Below the spindle belts of a wood boring machine, the moving beam needs a floor that keeps chips and fingers off the rear guide rail and still lets chips fall out. Measured from the lower rear edge of the beam's tube, the belts run 56 mm behind; the fixed bed has its top 52 mm down and its rear edge 183 mm behind, and carries the 23 mm wide rail 148 mm behind, with its top 32 mm down. Two sled plates under the tube, their tops level with its underside, leave 1,150 mm between them, and beam, sleds and floor sweep 100 mm lengthwise up to 108 times a minute on each of 150 machines a year.

The floor carries only chips, so 2 mm DC01 sheet is enough, laser cut and folded once. It fills the 1,150 mm between the sleds and reaches 18 mm under the tube, where it is welded.

At the back it turns down in a 62 mm skirt. This passes 4 mm behind the bed's edge and ends 10 mm below the bed's top, so behind the pan there is no straight way in to the rail. The sweep runs along the skirt, so the gap stays the same. The fold also stiffens the long sheet.

Chips leave through 19 slots of 60 x 8 mm, 50 mm apart. They lie under the belts, from 16 to 76 mm behind the tube, and end 60 mm before the rail, so chips drop on the bed in front of it. At 8 mm they let in no more than a fingertip, which can't reach the rail.

The part in FreeCAD (millimetres):

```python
"""Belt pan.

x runs along the beam from the pan's middle, y backward from the middle of the belts, which is 56 mm behind the tube's lower rear edge, z up from the tube's underside.
"""

import math

import FreeCAD as App
import Part
from FreeCAD import Vector


def about(middle, width):
    return (middle - width / 2, middle + width / 2)


def row(middle, pitch, count):
    return [middle + pitch * (k - (count - 1) / 2) for k in range(count)]


BODY_TOP = 595
BED_BAR = (20, 60)
BED_Z = BODY_TOP + BED_BAR[1]
BED_Y = (182, 450)
RAIL_Y = (227, 415)
RAIL_Z = 668
BEAM_Y = RAIL_Y[0]
SLED_Z = RAIL_Z + 40
SLED_THICK = 14
SLED_X = (575, 855)
BEAM_Z = SLED_Z + SLED_THICK
BELT_Y = 323
SHEET = 2


def slot(span, centre, length, width):
    """A cutter for a slot that runs along y."""
    x, y = centre
    r = width / 2
    low_y, high_y = about(y, length - width)
    z = span[0]
    wire = Part.Wire([
        Part.LineSegment(Vector(x + r, low_y, z), Vector(x + r, high_y, z)).toShape(),
        Part.Arc(Vector(x + r, high_y, z), Vector(x, high_y + r, z), Vector(x - r, high_y, z)).toShape(),
        Part.LineSegment(Vector(x - r, high_y, z), Vector(x - r, low_y, z)).toShape(),
        Part.Arc(Vector(x - r, low_y, z), Vector(x, low_y - r, z), Vector(x + r, low_y, z)).toShape(),
    ])
    return Part.Face(wire).extrude(Vector(0, 0, span[1] - span[0]))


def folded(x, back, low, front, thick):
    """The section of the bent sheet: up the back, round the bend and forward."""
    inner, outer = thick, 2 * thick
    y, z = back - outer, -outer  # centre of the bend
    c = math.sqrt(0.5)

    def line(a, b):
        return Part.LineSegment(Vector(x, *a), Vector(x, *b)).toShape()

    def bend(a, radius, b):
        return Part.Arc(Vector(x, *a), Vector(x, y + radius * c, z + radius * c), Vector(x, *b)).toShape()

    return Part.Face(Part.Wire([
        line((back, low), (back, z)),
        bend((back, z), outer, (y, 0)),
        line((y, 0), (front, 0)),
        line((front, 0), (front, -thick)),
        line((front, -thick), (y, -thick)),
        bend((y, -thick), inner, (back - thick, z)),
        line((back - thick, z), (back - thick, low)),
        line((back - thick, low), (back, low)),
    ]))


back, low = BED_Y[1] + 6 - BELT_Y, BED_Z + 5 - BEAM_Z
# closes the belts' room from below and keeps chips and fingers from the rear rail
span = about(0, 2 * SLED_X[0])
part = folded(span[0], back, low, BEAM_Y + 22 - BELT_Y, SHEET).extrude(Vector(span[1] - span[0], 0, 0))
part = part.cut([slot((-SHEET, 0), (x, -10), 60, 8) for x in row(0, 50, 19)])  # chips drop out between the rails

result = part
Part.show(result)
```
